A servo motor's encoder needs a lid that keeps out water jets and holds the encoder's lead. Heights are rearward from the bracket face on which it sits.

- Bracket: face 58.9 mm across with four lobes; M3 threads at x ±12.47, y ±26.74; a round platform, 52.4 mm across and 2 mm high, in the middle.
- A 1.5 mm rubber gasket lies round the platform.
- Inside: encoder base of 25.2 mm radius up to 4 mm, boards of 24.4 mm radius up to 16.1 mm, wire loops up to 25.5 mm.
- Lead: 6.5 mm thick, leaving on the +y side and leaning 30 degrees forward. It carries a ferrule 8.8 x 2.3 and a rubber bush 9.4 x 2, held by a plate with two M2 x 6 screws 12.8 mm apart.
- Lead loads: 40 N pull, and pushing.
- Room: 45 mm rearward, 50 mm from the axis toward +y.
- Our dies and moulds have no side slides. Up to 100 C; 50,000 a year.

Without slides, every cast face must draw along the motor's axis. The cover is an A380 die casting with walls of about 2.2 mm and 1 degree of draft outside. Its floor is at 27.3 mm, clear of the wire loops.

The lead leaves through a gabled boss whose front slopes at 30 degrees. The die can form that slope but not a hole square to it, so the lead's seat is machined on an angle plate. The 9 mm counterbore is 4.3 mm deep, exactly ferrule plus bush, and squeezes the bush by 0.2 mm all round. The hole beyond is 6.8 mm, so it stops the 8.8 mm ferrule under a push.

A rebate 1.2 mm deep squeezes the gasket by 0.3 mm, while the lobes outside it seat on metal, so the screws cannot crush it.

The heads of the M3 screws sit in recesses at 24.5 mm; M3 × 30 screws then enter the bracket by 5.5 mm.

The model, in build123d:

```python
"""Encoder cover."""

import functools
import math
from build123d import *

LENGTH, FRONT_L, FRAME_L, REAR_L = 123.5, 20, 55, 19
BODY_R = 29.8
LOBE_R = 3.1
FACET_ANGLE = 44
TIE_R, TIE_ANGLE = 29.5, 25
TIE_X, TIE_Y = TIE_R * math.sin(math.radians(TIE_ANGLE)), TIE_R * math.cos(math.radians(TIE_ANGLE))
TIES = [(TIE_X, TIE_Y), (-TIE_X, TIE_Y), (-TIE_X, -TIE_Y), (TIE_X, -TIE_Y)]
TOP = TIE_Y + LOBE_R
M3_CLEAR = 3.4
HEAD_ROOM = 6.4
DRAFT = 1
CAST_FILLET = 1
REAR_AT = FRONT_L + FRAME_L
COVER_AT = REAR_AT + REAR_L
COVER_L, COVER_WALL, COVER_ROUND, COVER_SEAT = LENGTH - COVER_AT, 2.2, (5.5, 4, 6.5), 118.5 - COVER_AT
COVER_BOSS_R, COVER_STEP = 4, 2.4
REBATE_D = 61
REBATE_H = 1.2
GABLE_W, GABLE_LEAN, GABLE_FOOT, GABLE_RIDGE, GABLE_SLOPE, GABLE_BACK, GABLE_EDGE = 18, 4, 0.4, 13.5, 30, 38, 0.8
LEAD_ON_SLOPE = 7.6
PLATE_SCREW_X = 6.4
M2 = 2
M2_CORE = 1.6
LEAD_HOLE = 6.8
LEAD_HOLE_L = 11.5
BUSH_BORE = 9
BUSH_L = 2
PLATE_TAP = 3.8
FERRULE_L = 2.3
GLAND_PAD_W = 9
GLAND_PAD_Y = 27
BUSH_DEPTH = BUSH_L + FERRULE_L


def sin(degrees):
    return math.sin(math.radians(degrees))


def cos(degrees):
    return math.cos(math.radians(degrees))


def tan(degrees):
    return math.tan(math.radians(degrees))


def half_section(points, rounded=(), radius=CAST_FILLET):
    """The half section (r, z) of a round shape; the corners numbered in rounded get the radius."""
    with BuildSketch(Plane.XZ) as section:
        Polygon(*points, align=None)
        if rounded:
            fillet([section.vertices().sort_by_distance((*points[k], 0))[0] for k in rounded], radius)
    return section.sketch


def blind_thread(d, core, depth):
    """A tapped hole down from the origin, drilled 1.5 pitches deeper."""
    drilled = depth + 1.5 * (d - core)
    with BuildPart() as hole:
        revolve(half_section([(0, 0), (d / 2, 0), (d / 2, -depth), (core / 2, -depth), (core / 2, -drilled), (0, -drilled - core / 2 / tan(70))]), Axis.Z)
    return hole.part


def barrel(z=0, grow=0, radius=BODY_R, crease=None):
    """The body's outline at z: a circle, and four lobes that join it by tangents or meet it in a crease."""
    r, lobe = radius + grow, LOBE_R + grow
    meets = crease or TIE_ANGLE + math.degrees(math.acos((r - lobe) / TIE_R))
    foot = Vector(r * sin(meets), r * cos(meets))
    reach = foot - Vector(TIE_X, TIE_Y)
    leaves = math.degrees(math.atan2(reach.X, reach.Y) - math.acos(lobe / reach.length))
    shoulder, crown = (TIE_X + lobe * sin(leaves), TIE_Y + lobe * cos(leaves)), (TIE_X, TIE_Y + lobe)
    with BuildSketch(Plane.XY.offset(z)) as outline:
        with BuildLine():
            Line(foot, shoulder)
            RadiusArc(crown, shoulder, lobe)
            mirror(about=Plane.XZ)
            ThreePointArc(foot, (r, 0), (foot.X, -foot.Y))
            mirror(about=Plane.YZ)
            for side in (1, -1):
                Line((-TIE_X, side * crown[1]), (TIE_X, side * crown[1]))
        make_face()
    return outline.sketch


LEAD_SEAT = Plane((0, TOP + LEAD_ON_SLOPE * sin(GABLE_SLOPE), GABLE_FOOT + LEAD_ON_SLOPE * cos(GABLE_SLOPE)), (1, 0, 0), (0, cos(GABLE_SLOPE), -sin(GABLE_SLOPE)))
PLATE_SCREWS = [(-PLATE_SCREW_X, 0), (PLATE_SCREW_X, 0)]
RIDGE_Y = TOP + (GABLE_RIDGE - GABLE_FOOT) * tan(GABLE_SLOPE)


def gable_flanks(length):
    """The prism between the two side walls of the lead boss."""
    low, high = TOP - COVER_WALL, RIDGE_Y + 3
    with BuildPart() as prism:
        with BuildSketch():
            with Locations((0, (low + high) / 2)):
                Trapezoid(GABLE_W, high - low, 90 - GABLE_LEAN)
        extrude(amount=length, taper=DRAFT)
    return prism.part


def gable():
    drop = RIDGE_Y - TOP + 1.5
    with BuildPart() as boss:
        with BuildSketch(Plane.YZ):
            Polygon((TOP - 1.5, GABLE_FOOT), (TOP, GABLE_FOOT), (RIDGE_Y, GABLE_RIDGE), (RIDGE_Y - drop, GABLE_RIDGE + drop / tan(GABLE_BACK)), align=None)
        extrude(amount=GABLE_W, both=True)
        add(gable_flanks(COVER_L), mode=Mode.INTERSECT)
        fillet(boss.edges().filter_by_position(Axis.Y, TOP + 1, RIDGE_Y + 1), GABLE_EDGE)
    return boss.part


@functools.cache
def encoder_cover_casting():
    inset, top_inset, rise = COVER_ROUND
    straight, floor, inner = COVER_L - rise, COVER_L - COVER_WALL, BODY_R - COVER_WALL
    shrink = straight * tan(DRAFT)
    with BuildPart() as room:
        revolve(half_section([(0, 0), (inner, 0), (inner - floor * tan(1.2 * DRAFT), floor), (0, floor)], (2,), inset - 1), Axis.Z)
        for start, end, radius in ((0, COVER_STEP, LOBE_R), (COVER_STEP, floor, COVER_BOSS_R)):  # screw bosses; their lower step is the pilot
            with Locations(*[(x, y, start) for x, y in TIES]):
                Cone(radius, radius + (end - start) * tan(1.5 * DRAFT), end - start, align=(Align.CENTER, Align.CENTER, Align.MIN), mode=Mode.SUBTRACT)
        with BuildSketch(Plane.XY.offset(COVER_STEP)):  # pad under the ferrule's seat
            with Locations((0, GLAND_PAD_Y)):
                Rectangle(GLAND_PAD_W, 2 * COVER_WALL, align=(Align.CENTER, Align.MIN))
        extrude(amount=floor, taper=-1.2 * DRAFT, mode=Mode.SUBTRACT)
    with BuildPart() as casting:
        rim = barrel(0, -shrink, crease=FACET_ANGLE).face()
        loft([barrel(crease=FACET_ANGLE).face(), Pos(0, 0, straight) * rim], ruled=True)
        loft([Pos(0, 0, straight + rise * k) * scale(rim, (1 - inset / BODY_R * narrowing, 1 - top_inset / TOP * narrowing, 1), about=(0, 0, 0), mode=Mode.PRIVATE)
              for k, narrowing in ((0, 0), (0.35, 0.09), (0.65, 0.29), (0.87, 0.6), (1, 1))])
        add(gable())
        add(room.part, mode=Mode.SUBTRACT)
        with Locations(*[(x, y, COVER_SEAT) for x, y in TIES]):  # recesses for the screws' heads
            Cone(HEAD_ROOM / 2 + 0.1, HEAD_ROOM / 2 + 0.4, rise, align=(Align.CENTER, Align.CENTER, Align.MIN), mode=Mode.SUBTRACT)
    return casting.part


@functools.cache
def make_encoder_cover():
    with BuildPart() as cover:
        add(encoder_cover_casting())
        with Locations(*TIES):
            Hole(M3_CLEAR / 2, COVER_L)
        Hole(REBATE_D / 2, REBATE_H)  # for the gasket; the four lobes outside it seat on metal
        with Locations(LEAD_SEAT):
            CounterBoreHole(LEAD_HOLE / 2, BUSH_BORE / 2, BUSH_DEPTH, LEAD_HOLE_L)
            with Locations(*PLATE_SCREWS):
                add(blind_thread(M2, M2_CORE, PLATE_TAP), mode=Mode.SUBTRACT)
    return cover.part


result = make_encoder_cover()
```
